A crop-spraying drone needs an enclosure for its power board beneath a frame with four level 50 mm arm tubes at right angles; heights are from the tubes' axes, x and y from the centre along the right and rear arms. It hangs by M4 screws from eight posts ending 74 mm down, 113 mm along each arm and 75 mm to either side, goes round the frame, which reaches 208 mm out along each arm and 165 mm midway between them, stays inside leg fittings that begin 218 mm out and reach 31 mm up, and clears battery brackets 81 mm down. It holds a 110 mm board on M3 standoffs at 98 mm centres, passes a 47.7 mm duct 162 mm out under each arm, M20 glands at (89, -67) and (67, -89) and a 20 mm grommet at (-86, 86), and seats a canopy 42 mm up with four 12 mm snap hooks, beside the front and rear arms, catching 20 mm down and 62 mm from mid-side; it carries 1 kg at 3 g in rain and spray; 1,500 yearly.

With the tub's own half kilogram the load is only about 44 N over eight screws, so weather and the many openings decide the shape. I choose ASA for sun and rain, injection moulded with a 1.8 mm wall.

The sides lean in by 8 degrees toward the floor, which frees the moulding. Each side has two pockets, 18 × 28 mm and 6 mm deep, formed by a slide. Four of the eight have 12.6 mm wide windows for the canopy's hooks, so a finger can press a hook from outside to release it.

The floor is flat for the posts and board, with 6 mm ribs to stiffen it and sixteen 5 mm drains. Its holes lie along the mould's opening direction. The four 51 mm arm holes do not: they pierce the corners and would need four more slides, so they are cut in a jig.

CAD program (CadQuery, mm):

```python
"""Body tub. It hangs on eight posts under the frame, carries the distribution board on its floor, and the canopy on its rim.

Heights are from the arm tubes' axes. The tub is drawn turned by -225 degrees about z, so that the right arm points to 135 degrees and the rear arm to 225."""

import math
import cadquery as cq

NOSE = 225  # heading of tank, battery and skids
DRAFT = 0.7  # on moulded walls
SLOPE = math.tan(math.radians(DRAFT))
M3_CLEAR = 3.4
M4_CLEAR = 4.5
FRAME_T = 1.5
FRAME_GAP = 55
FRAME_Z = FRAME_GAP / 2 + FRAME_T  # to the outer faces
TUB_SCREW = (113, 75)
TUB_POST = 45
HOSE_IN = 162
HOSE_DUCT_D = 48
BODY_CORNER, BODY_SIDE, BODY_ROUND, BODY_HEEL, BODY_TUCK, BODY_DRAFT = 216, 186, 40, 6, 8, 3
BODY_TOP, BODY_FLOOR, BODY_WALL = 42, -FRAME_Z - TUB_POST, 1.8
BODY_BOTTOM = BODY_FLOOR - BODY_WALL
BODY_STEPS = ((-56, 0), (-57.5, 1.5), (-68, 1.5), (BODY_BOTTOM, 8))  # height, and how far it steps in: the seam along each side, and the chine
BODY_SEAM, BODY_BEAD = 76, (2, 0.8)  # another seam runs up beside each corner: from the middle of the side; width and height
BODY_RIB_AT, BODY_RIB_H, BODY_ARM_HOLE, BODY_DRAIN = 30, 6, 51, (140, 70, 5)
POCKET_AT, POCKET_Z, POCKET = 62, -12, (6, 18, 28)  # two in each side: from its middle, and top; depth, width and height
WINDOW_Z = (-8, -19)
WINDOW_W = 12.6
BOARD_HOLE = 49
GROMMET_AT, GLAND_D, GLANDS_AT = 86, 20, [(89, -67), (67, -89)]
GROMMET_HOLE = 20  # hole in the panel


def polar(r, heading):
    return (r * math.cos(math.radians(heading)), r * math.sin(math.radians(heading)))


def tan(degrees):
    return math.tan(math.radians(degrees))


def four(heading):
    return [heading + 90 * k for k in range(4)]


def turned(body, heading):
    return body.rotate((0, 0, 0), (0, 0, 1), heading)


def tub_side(z):
    return BODY_SIDE + z * tan(BODY_TUCK)


POCKETS = [
    cq.Location((0, 0, 0), (0, 0, 1), h) * cq.Location((tub_side(POCKET_Z), s * POCKET_AT, POCKET_Z))
    for h in four(0)
    for s in (1, -1)
]  # +x points out
CATCH_FACE = -POCKET[0] - BODY_WALL - 0.4


def has_catch(pocket):
    x, y, _ = pocket.toTuple()[0]
    return x * y > 0  # beside the front and rear arms


def tub_form(inset):
    """The tub as a solid; with an inset, the room in it."""
    levels = [(BODY_TOP, 0)] + [(z + 0.4 * inset, step) for z, step in BODY_STEPS[:-1]] + [(BODY_BOTTOM + inset, BODY_STEPS[-1][1] - 0.5 * inset)]
    sections = []
    for z, step in levels:
        side, corner = (r - step - inset for r in (tub_side(z), BODY_CORNER + z * tan(BODY_DRAFT)))
        end = corner * math.sqrt(2) - side  # of each side, from its middle
        points = [
            (side, -end), (side, end), (end, side), (-end, side),
            (-side, end), (-side, -end), (-end, -side), (end, -side),
        ]
        section = cq.Sketch().polygon(points + points[:1]).vertices().fillet(BODY_ROUND - inset)
        sections.append(section.moved(cq.Location((0, 0, z))))
    return (
        cq.Workplane("XY")
        .placeSketch(*sections)
        .loft(ruled=True)
        .faces("<Z")
        .edges()
        .fillet(BODY_HEEL - inset)
    )


def tub_room():
    """The room, less the backs of the pockets and the ribs on the floor."""
    deep, wide, _ = POCKET
    low = BODY_STEPS[1][0] - POCKET_Z
    back_x = deep + BODY_WALL - low * SLOPE
    back_y = wide / 2 + BODY_WALL - low * SLOPE
    back = (
        cq.Workplane("XY", origin=((2 - back_x) / 2, 0, low))
        .rect(2 + back_x, 2 * back_y)
        .extrude(BODY_WALL - low, taper=DRAFT)
    )
    tip = 0.5
    root = tip + SLOPE * BODY_RIB_H
    rib = (
        cq.Workplane("YZ", origin=(-BODY_CORNER, BODY_RIB_AT, BODY_FLOOR))
        .polyline([(-root, 0), (root, 0), (tip, BODY_RIB_H), (-tip, BODY_RIB_H)])
        .close()
        .extrude(2 * BODY_CORNER)
    )
    room = tub_form(BODY_WALL)
    for pocket in POCKETS:
        room = room.cut(cq.Workplane(obj=back.val().moved(pocket)))
    for h in four(45):
        room = room.cut(turned(rib, h))
    return room


def tub_pocket(pocket):
    """One pocket, with its window if it has a catch."""
    deep, wide, high = POCKET
    recess = (
        cq.Workplane("YZ", origin=(-deep, 0, -high / 2))
        .placeSketch(cq.Sketch().rect(wide, high).vertices().fillet(1.5))
        .extrude(deep + 3, taper=-DRAFT)
    )
    if has_catch(pocket):
        window = cq.Workplane("XY", origin=(CATCH_FACE, 0, min(WINDOW_Z))).box(
            -deep - CATCH_FACE, WINDOW_W, max(WINDOW_Z) - min(WINDOW_Z), centered=(False, True, False)
        )
        recess = recess.union(window)
    return cq.Workplane(obj=recess.val().moved(pocket))


def seam_bead():
    """The bead of an upright seam, at the middle of a side."""
    wide, high = BODY_BEAD
    low, top = BODY_STEPS[0][0] + 1, BODY_TOP
    low_y, top_y = (wide / 2 + z * SLOPE for z in (low, top))
    front = (
        cq.Workplane("YZ")
        .polyline([(-low_y, low), (low_y, low), (top_y, top), (-top_y, top)])
        .close()
        .extrude(BODY_CORNER)
    )
    return (
        cq.Workplane("XZ")
        .polyline([
            (tub_side(low) - 1, low),
            (tub_side(low) + high, low),
            (tub_side(top) + high, top),
            (tub_side(top) - 1, top),
        ])
        .close()
        .extrude(2 * wide, both=True)
        .intersect(front)
    )


def round_the_well(at):
    """Eight places, a pair on each side."""
    places = []
    for h in four(0):
        c, s = polar(1, h)
        places += [(at[0] * c - y * s, at[0] * s + y * c) for y in (at[1], -at[1])]
    return places


floor = [
    (round_the_well(TUB_SCREW), M4_CLEAR),
    (round_the_well(BODY_DRAIN), BODY_DRAIN[2]),
    ([polar(HOSE_IN, h) for h in four(0)], HOSE_DUCT_D),
    ([(sx * BOARD_HOLE, sy * BOARD_HOLE) for sx in (1, -1) for sy in (1, -1)], M3_CLEAR),
    ([(-GROMMET_AT, GROMMET_AT)], GROMMET_HOLE),
    (GLANDS_AT, GLAND_D + 0.2),
    ([polar(r, h) for h in four(0) for r in (BODY_RIB_AT - 8, HOSE_IN - 40)], BODY_DRAIN[2]),  # between the ribs
]

tub = tub_form(0)
bead = seam_bead()
for h in four(0):
    for s in (1, -1):
        tub = tub.union(turned(bead.translate((0, s * BODY_SEAM, 0)), h))

tub = tub.cut(tub_room())
for pocket in POCKETS:
    tub = tub.cut(tub_pocket(pocket))

for points, d in floor:
    holes = (
        cq.Workplane("XY", origin=(0, 0, BODY_FLOOR - BODY_WALL - 1))
        .pushPoints(points)
        .circle(d / 2)
        .extrude(BODY_WALL + 1.5)
    )
    tub = tub.cut(turned(holes, -NOSE))  # the floor is laid out with the nose along x

arm_hole = cq.Workplane("YZ", origin=(BODY_CORNER + 1.5 - 7, 0, 0)).circle(BODY_ARM_HOLE / 2).extrude(7.5)
for h in four(45):
    tub = tub.cut(turned(arm_hole, h))

result = tub
```
